- Holds a stroke pointer off the inner face of a steel tray wall.
- Two M5 screws, one 25 mm below the other, come through the wall and this part into the pointer, which is 5 mm thick and 19 mm wide.
- A rubber trim grips the wall's upper edge. It stands 2 mm proud of the inner face and ends 12 mm above the upper screw. The pointer passes in front of it.
- A sliding plate moves 14 mm from the wall's inner face; nothing may touch it.
- Oil splashes, indoors. 25 a year.

The pointer has to pass the trim without rubbing and still stay off the moving plate. There are 14 mm to share. A 5 mm spacer puts the pointer 3 mm clear of the trim, and its front face 4 mm from the plate.

Five millimetres is also the pointer's own thickness, so both can be laser cut from one sheet of S235. They are tumbled to take off the edges and painted white.

The outline is a slot shape, 19 mm wide like the pointer and 44 mm long. Its round top ends 9.5 mm above the upper screw, 2.5 mm short of the trim. One piece with both holes can't turn on its screws, as two loose washers could, and there is only one part to hold during fitting. The holes are 5.5 mm, because the threads are in the pointer.

The part in OpenSCAD (millimetres):

```openscad
// Pointer spacer.

$fn = 96;

clear_5 = 5.5;  // clearance hole for M5, ISO 273
pointer_pitch = 25;
pointer_w = 19;
pointer_t = 5;
pointer_holes = [[0, 0], [0, -pointer_pitch]];

// holds the pointer clear of the trim
module spacer() {
    linear_extrude(pointer_t)
        difference() {
            hull()
                for (p = pointer_holes)
                    translate(p) circle(d = pointer_w);
            for (p = pointer_holes)
                translate(p) circle(d = clear_5);
        }
}

spacer();
```
